Both feed axes of a pattern sewing machine are pulled by an endless toothed belt. We need one piece that fixes the belt to the moving part and serves on both axes, so 600 a year.

The belt is HTD 5M, 15 mm wide: pitch 5 mm, teeth 2.1 mm high, and 1.77 mm from tooth root to back. The pull reaches 620 N and reverses at every stitch.

Use the middle of the grip as the datum. Both moving parts have M3 threads at ±11 mm along the belt and ±11.5 mm across it. On one axis the belt's tooth roots run about 7.5 mm above the part's face, and a flat plate covers the belt's back. On the other the belt's back lies on the face itself. There is room for 39 mm along the belt and 32 mm across. The belt must neither slip nor loosen its screws as the rubber settles.

Teeth should carry the pull, not friction on rubber. Seven pockets at 5 mm pitch share 620 N, which is 89 N a tooth.

The jaw is a steel block of 36 x 30 mm, milled in two set-ups and blackened. The pockets are 3.5 mm wide, so a 3 mm cutter fits, and 2.4 mm deep, which leaves 0.3 mm under each tooth.

A land stands on each side of the belt, 1.6 mm above the toothed face. The belt is 1.77 mm thick there, so it is squeezed by 0.17 mm and no more. The screws then clamp metal on metal, and settling rubber can't slacken them. Four M3 screws at about 2,000 N each hold 4 × 2,000 × 0.15 = 1,200 N by friction.

Below the toothed face the body is 7.5 mm thick. On the first axis it stands on the part and meets the belt at its height; on the second it is turned over.

The part in FreeCAD (millimetres):

```python
"""Belt jaw. Its face lies on z = 0, with pockets for seven teeth of an HTD 5M belt. The lands beside the belt take the screws' preload."""

import FreeCAD as App
import Part
from FreeCAD import Vector


def both(half, middle=0):
    return [middle - half, middle + half]


def row(count, pitch, middle=0):
    return [middle + (k - (count - 1) / 2) * pitch for k in range(count)]


CLEAR = {3: 3.4, 4: 4.5, 5: 5.5, 6: 6.6, 8: 9}
BELT_PITCH = 5
BELT_W = 15
BELT_TOOTH = 2.1
BELT_CLAMP_HOLES = [(x, y) for x in both(11) for y in both(11.5)]
JAW_T = 7.5
BELT_GRIP = 1.6


def block(x0, x1, y0, y1, z0, z1, r=0):
    """A box whose edges along z have the radius r."""
    box = Part.makeBox(x1 - x0, y1 - y0, z1 - z0, Vector(x0, y0, z0))
    if r:
        box = box.makeFillet(r, [e for e in box.Edges if e.BoundBox.ZLength > (z1 - z0) / 2])
    return box


def strap(x, y0, y1, r, z0, z1):
    """A slot along y with round ends, centred on (x, y0) and (x, y1)."""
    a, b = Vector(x - r, y0, z0), Vector(x + r, y0, z0)
    c, d = Vector(x + r, y1, z0), Vector(x - r, y1, z0)
    wire = Part.Wire([
        Part.Arc(a, Vector(x, y0 - r, z0), b).toShape(),
        Part.LineSegment(b, c).toShape(),
        Part.Arc(c, Vector(x, y1 + r, z0), d).toShape(),
        Part.LineSegment(d, a).toShape(),
    ])
    return Part.Face(wire).extrude(Vector(0, 0, z1 - z0))


jaw = block(-18, 18, -15, 15, -JAW_T, BELT_GRIP, 3)
jaw = jaw.cut(block(-18, 18, *both(BELT_W / 2 + 0.5), 0, BELT_GRIP))
for x in row(7, BELT_PITCH):
    jaw = jaw.cut(strap(x, *both(BELT_W / 2), 1.75, -BELT_TOOTH - 0.3, BELT_GRIP))
for x, y in BELT_CLAMP_HOLES:
    jaw = jaw.cut(Part.makeCylinder(CLEAR[3] / 2, JAW_T + BELT_GRIP, Vector(x, y, -JAW_T)))

result = jaw
Part.show(result)
```
